A weighing lever in a hardness tester pivots on a knife whose edge points up. At each side of the lever a seat holds that edge down. We need 2,000 seats a year, preferably one design for both sides.

Measure from the lever's middle, from the edge, and from the top of the iron cheek below. The edge lies 3 mm above the cheek and reaches 35 mm out; its flanks enclose 60°. The lever's side is at 18 mm and should have 0.2 mm of side play. The cheek is 13 mm wide, centred at 30 mm. On that centre line it has M5 threads 10 mm before and behind the edge, and 4 mm dowels at 17.5 mm. A pillar starts 25.5 mm behind the edge.

Each seat takes 700 N upward while the lever rocks up to 3.4° from level. The lever's short arm is 13.5 mm, between two edges that are both fixed in the lever, and the force must hold within 1 %. The joint runs dry.

The seat is an upside-down vee bearing, so its screws carry the load. The edge touches it from 18.2 to 35 mm, on average at 26.6 mm, but the screws stand at 30 mm, so the seat also pries on its outer edge at 36.2 mm: 700 × 9.6 / 6.2 / 2 = 542 N each, little for an M5. Above the vee 9 mm of steel remains. It bends with at most 542 × 10 / (18 × 9² / 6) = 22 MPa.

The vee opens at 120°, which leaves 30° beside each flank of the knife. Its root is rounded to 1.5 mm and lies 3 mm above the sole, at the height of the edge.

Two dowel holes of 4.02 mm fix the vee's place. That does not set the short arm, since the lever carries both its edges, but it keeps the two vees in line. Their middles are 2 × 26.6 = 53 mm apart. In the screws' 5.5 mm holes alone they could stand 0.5 mm out of line, and turn the lever by 0.5°; the dowels' 0.02 mm of play turns it by 0.02°. The block is 18 mm wide and reaches inward past the cheek to 18.2 mm, where its inner face guides the lever. It is the same to front and rear, so half a turn makes it fit the other side.

O1 is milled, hardened to 60 HRC against the dry edge, and ground. The vee is ground from the finished dowel holes.

The model, in build123d:

```python
"""Knife seat. A hardened vee with a ground round root, which the fulcrum presses up into; two dowels keep it in line with its twin, and its inner face locates the lever. The origin is on top of the cheek, on its centre line, 30 from the lever's middle, and under the edge; +x points away from the lever."""

from math import radians, sin, tan
from build123d import *

CLEAR = {2.5: 2.9, 3: 3.4, 4: 4.5, 5: 5.5, 6: 6.6, 8: 9, 10: 11}  # ISO 273, medium
FLOAT = 0.2
CHEEK_X = 30
CHEEK_Z = 527
KNIFE_Z = 530
LEVER_W = 36
VEE_L, VEE_W, VEE_H, VEE_ANGLE, VEE_R, VEE_SCREWS = 44, 18, 12, 120, 1.5, 20
VEE_PINS = 35
VEE_PIN_HOLE = 4.02
VEE_DEPTH = KNIFE_Z - CHEEK_Z + VEE_R * (1 / sin(radians(VEE_ANGLE / 2)) - 1)
VEE_X = LEVER_W / 2 + FLOAT - CHEEK_X
UP = (0, 0, 1)
ON_BASE = (Align.CENTER, Align.CENTER, Align.MIN)


def about(size, middle=0):
    return middle - size / 2, middle + size / 2


def aim(at, way):
    """A place whose z points the given way."""
    return Plane(at, z_dir=way).location


def outline(corners, plane=Plane.XY):
    """A closed sketch through (u, v) or (u, v, corner radius)."""
    with BuildSketch(plane) as sketch:
        points = [tuple(c)[:2] for c in corners]
        area = sum(a[0] * b[1] - b[0] * a[1] for a, b in zip(points, points[1:] + points[:1]))
        Polygon(*(points if area > 0 else points[::-1]), align=None)
        for u, v, *radius in corners:
            if radius and radius[0]:
                fillet(sketch.vertices().sort_by_distance((u, v, 0))[0], radius[0])
    return sketch.sketch


def drill(d, at, way, depth):
    """At one place, or at a list of them."""
    with Locations(*(aim(p, way) for p in (at if isinstance(at, list) else [at]))):
        Cylinder(d / 2, depth, align=ON_BASE, mode=Mode.SUBTRACT)


def oblong(us, vs, radius=0, plane=Plane.XY):
    return outline([(us[0], vs[0], radius), (us[1], vs[0], radius), (us[1], vs[1], radius), (us[0], vs[1], radius)], plane)


mouth = VEE_DEPTH * tan(radians(VEE_ANGLE / 2))
with BuildPart() as seat:
    extrude(oblong((VEE_X, VEE_X + VEE_W), about(VEE_L), 2), amount=VEE_H)
    extrude(outline([(-mouth, 0), (mouth, 0), (0, VEE_DEPTH, VEE_R)], Plane.YZ), amount=VEE_W, both=True, mode=Mode.SUBTRACT)
    for y in about(VEE_SCREWS):
        drill(CLEAR[5], (0, y, 0), UP, VEE_H)
    drill(VEE_PIN_HOLE, [(0, y, 0) for y in about(VEE_PINS)], UP, VEE_H)

result = seat.part
```
